- Holds the bait under a fishing drone until a pin is drawn.
- Datum: the pin's axis is y; the load hangs at the origin; z up.
- Load: a ring of 2 mm wire, 20 mm across the outside, pushed up from below and hung on the pin. 1 kg, with snatches to 30 N.
- Pin: 3 mm steel, tip at y = -4.5 when shut, drawn 8 mm toward +y. A link joins it at y = 13.5 when shut.
- Two bosses of the hull, 4.5 mm across, with tops at z = 0.7, at (-7, 9.5) and (7, -11.5), for 2.2 mm screws from above.
- The belly's skin lies between z = -5.0 and -6.6, and may be opened between the bosses.
- A circuit board is 8.9 mm above the pin.
- Sea water and sand. 10,000 a year.

The pin should be held on both sides of the ring, so the housing is a block with a slot 22 mm long and 5 mm wide, open below. Shut, the pin reaches about 2 mm into the far cheek; drawn, it ends about 0.9 mm clear of the slot. On the near side a guide carries it for 8 mm and stops at y = 10.5, short of the link.

Two ears rest on top of the bosses, so the load presses them down and the screws only locate. They sit diagonally, and the line between them passes 0.6 mm from the load, which therefore hardly tips the block. Each ear takes 15 N at up to 5 mm from the block. On a section 6.4 x 1.5 mm that is 75 / 2.4 = 31 MPa, which glass-filled nylon carries.

It is moulded with one slide for the 3.2 mm bore. The play of 0.2 mm gives fine sand some room; whether it is enough is to be tested.

CAD program (FreeCAD, mm):

```python
"""Release housing. Its x and y are the brief's, but z counts from 33.5 mm below the pin's axis."""

import math
import FreeCAD as App
import Part
from FreeCAD import Vector


def tan(degrees):
    return math.tan(math.radians(degrees))


def outline(x0, x1, y0, y1, z, radius=0):
    """A rectangular wire at height z, with rounded corners if it has a radius."""
    if not radius:
        corners = [(x0, y0), (x1, y0), (x1, y1), (x0, y1), (x0, y0)]
        return Part.makePolygon([Vector(x, y, z) for x, y in corners])
    centres = [
        (x1 - radius, y1 - radius),
        (x0 + radius, y1 - radius),
        (x0 + radius, y0 + radius),
        (x1 - radius, y0 + radius),
    ]
    arcs = [
        Part.makeCircle(radius, Vector(x, y, z), Vector(0, 0, 1), 90 * i, 90 * (i + 1))
        for i, (x, y) in enumerate(centres)
    ]
    edges = []
    for i, arc in enumerate(arcs):
        following = arcs[(i + 1) % 4]
        edges += [arc, Part.makeLine(arc.Vertexes[-1].Point, following.Vertexes[0].Point)]
    return Part.Wire(edges)


def pad(x0, x1, y0, y1, z0, z1, radius=0, draft=0.5):
    """A block with the given outline at z0 that grows by its draft toward z1; a negative draft shrinks it."""
    grow = abs(z1 - z0) * tan(draft)
    start = outline(x0, x1, y0, y1, z0, radius)
    end = outline(x0 - grow, x1 + grow, y0 - grow, y1 + grow, z1, radius + grow if radius else 0)
    return Part.makeLoft([start, end], True, True)


def slot(center, point, width):
    """A slot's face around its center, with one end's arc centred on point."""
    along = (point - center).normalize() * (width / 2)
    side = Vector(-along.y, along.x, 0)
    other = center * 2 - point
    return Part.Face(Part.Wire([
        Part.Arc(point + side, point + along, point - side).toShape(),
        Part.makeLine(point - side, other - side),
        Part.Arc(other - side, other - along, other + side).toShape(),
        Part.makeLine(other + side, point + side),
    ]))


CLEAR_D = 2.5
CLAMP_T = 1.5
PIN_D = 3
PIN_Z = 33.5
BORE_END = -5.2
HOOK_X, HOOK_Y, HOOK_Z = (-13, 13), (-6.5, 4.5), (26.2, 40)  # its slot takes rings of up to 20 mm
HOOK_HOLES, HOOK_EAR_Z = [(-7, 9.5), (7, -11.5)], 34.2
GUIDE_END = 10.5
SLOT_HALF = 2.5

solids = []
for z in HOOK_Z:
    solids.append(pad(*HOOK_X, *HOOK_Y, HOOK_EAR_Z, z, 1.5, -0.7))
for z in (PIN_Z - 3, PIN_Z + 3):
    solids.append(pad(-3, 3, 0, GUIDE_END, HOOK_EAR_Z, z, 0, -0.7))
for x, y in HOOK_HOLES:
    ear = slot(Vector(x * 0.8, y * 0.6, HOOK_EAR_Z), Vector(x, y, HOOK_EAR_Z), 6.4)
    solids.append(ear.extrude(Vector(0, 0, CLAMP_T)))
part = solids[0].multiFuse(solids[1:]).removeSplitter()

part = part.cut(pad(HOOK_X[0] + 2, HOOK_X[1] - 2, -SLOT_HALF, SLOT_HALF, HOOK_Z[1] - 2, HOOK_Z[0] - 1, 1, 0.7))  # the load's loop hangs in here
part = part.cut(Part.makeCylinder((PIN_D + 0.2) / 2, GUIDE_END + 1 - BORE_END, Vector(0, BORE_END, PIN_Z), Vector(0, 1, 0)))
for x, y in HOOK_HOLES:
    part = part.cut(Part.makeCylinder(CLEAR_D / 2, CLAMP_T + 2, Vector(x, y, HOOK_EAR_Z - 1)))

result = part.removeSplitter()
Part.show(result)
```
